A robot's camera head turns about a fixed upright shaft, which is yours to design. Heights count from the underside of the 8 mm pedestal roof that it bolts to from below, with four M5 on a 56 mm circle; the roof's hole is 30 mm.

Going up, a 30 mm seal runs just above the roof. Two 32005 taper roller bearings (bore 25) sit at 25 to 40 and 45 to 60. Then come a worm wheel, 60 to 82, with a 6 mm key, an encoder ring to 88 and a self-locking KM5 nut to 95, which preloads the lot. A 10 mm tube with leads turns inside. A slip ring hangs below on three M3, on a 35 mm circle.

The 16 kg head may jolt at 3 g, 470 N sideways at height 152. The wheel passes 20 N m. Rain reaches the seal. 100 a year.

Rain at the seal and a ground running surface call for stainless steel, and 303 turns well. The shaft is 105 mm long, turned in two chuckings, with its seats and seal land ground.

An 8 mm flange of 68 mm diameter lies under the roof and holds both bolt circles. The 30 mm collar above it centres the shaft in the roof, carries the seal and ends at height 25 as the lower bearing's shoulder. From there everything is 25 mm and stacks up to the nut, so one nut clamps bearings, wheel and ring.

The 14 mm bore leaves 2 mm round the turning tube. It also leaves 2 mm of wall under the 3.5 mm deep key seat, so it should not grow.

The jolt stresses the shaft most at the collar's step: 470 × 127 = 60 N m. With the bore that is 43 MPa, far below yield.

CAD program (CadQuery, mm):

```python
"""Pan shaft. Its z counts from the flange's underside, 8 mm below the roof's underside.
The heights from which PAN_SHAFT_Z is subtracted count from the head's tilt axis, 152 mm above the roof's underside."""

import cadquery as cq

DECK_Z = 349  # top of the robot's deck, over the road
HEAD_KEY = (6, 6, 14, 3.5)
END_TOP_Z = 98
TILT_Z = 642
PEDESTAL_H = 51
PEDESTAL_ROOF = 8
HEAD_BOTTOM = -122
HEAD_FLOOR_T = 12
HEAD_FLOOR_Z = HEAD_BOTTOM + HEAD_FLOOR_T
SHAFT_D, SHAFT_BORE, COLLAR_D = 25, 14, 30
PAN_BEARING = (25, 47, 15)
PAN_SHOULDER_Z = -112
PAN_FLANGE_D, PAN_FLANGE_T, PAN_FLANGE_PCD, PAN_NUT_H = 68, 8, 56, 7
SLIP_RING_PCD = 35
WHEEL_HUB_L = 8
WHEEL_FACE = 14
WHEEL_L = WHEEL_HUB_L + WHEEL_FACE
WORM_H = 33  # the worm's axis above the head's floor
ENCODER_T = 6
WHEEL_SEAT = WORM_H - WHEEL_FACE / 2 - WHEEL_HUB_L  # the wheel hub's lower end above the head's floor
PAN_SHAFT_Z = DECK_Z + END_TOP_Z + PEDESTAL_H - PEDESTAL_ROOF - PAN_FLANGE_T - TILT_Z
PAN_WHEEL_Z = HEAD_FLOOR_Z + WHEEL_SEAT
PAN_NUT_Z = PAN_WHEEL_Z + WHEEL_L + ENCODER_T
CLEAR = {3: 3.4, 4: 4.5, 5: 5.5, 6: 6.6, 8: 9, 10: 11}
LEAD_IN = 0.5
CONE_PRESS = 0.02


def contour(steps, inside=False, z=0, edge=LEAD_IN):
    """Points (radius, z) of a turned face from its steps (diameter, length), with a lead-in on each edge that stands out."""
    way, points = -1 if inside else 1, []
    for k, (d, length) in enumerate(steps):
        r = d / 2
        first = k == 0 or way * (d - steps[k - 1][0]) > 2 * edge
        last = k == len(steps) - 1 or way * (d - steps[k + 1][0]) > 2 * edge
        points += [(r - way * edge, z), (r, z + edge)] if first else [(r, z)]
        z += length
        points += [(r, z - edge), (r - way * edge, z)] if last else [(r, z)]
    return points


def key_seat(key, d, z):
    """The pocket for a key in a shaft along z, open toward +x."""
    return (
        cq.Workplane("YZ")
        .workplane(offset=d / 2 - key[3])
        .center(0, z)
        .slot2D(key[2], key[0], 90)
        .extrude(key[1])
    )


PAN_SEAT_Z = PAN_SHOULDER_Z - PAN_BEARING[2]
PAN_SHAFT = (
    contour([(PAN_FLANGE_D, PAN_FLANGE_T), (COLLAR_D, PAN_SEAT_Z - PAN_SHAFT_Z - PAN_FLANGE_T), (SHAFT_D + CONE_PRESS, PAN_WHEEL_Z - PAN_SEAT_Z), (SHAFT_D, PAN_NUT_Z - 4 - PAN_WHEEL_Z), (SHAFT_D - 2.5, 3), (SHAFT_D, PAN_NUT_H + 3)]),
    contour([(SHAFT_BORE, PAN_NUT_Z + PAN_NUT_H + 2 - PAN_SHAFT_Z)], True),
)
PAN_KEY_Z = PAN_WHEEL_Z + WHEEL_L / 2 - PAN_SHAFT_Z

outer, inner = PAN_SHAFT
shaft = (
    cq.Workplane("XZ")
    .polyline(outer + inner[::-1])
    .close()
    .revolve(360, (0, 0, 0), (0, 1, 0))
    .cut(key_seat(HEAD_KEY, SHAFT_D, PAN_KEY_Z))
)

flange_holes = (
    cq.Workplane("XY")
    .polarArray(PAN_FLANGE_PCD / 2, 45, 360, 4)
    .circle(CLEAR[5] / 2)
    .extrude(PAN_FLANGE_T)
)
slip_ring_holes = (
    cq.Workplane("XY")
    .polarArray(SLIP_RING_PCD / 2, 0, 360, 3)
    .circle(3 / 2)
    .extrude(PAN_FLANGE_T)
)

result = shaft.cut(flange_holes).cut(slip_ring_holes)
```
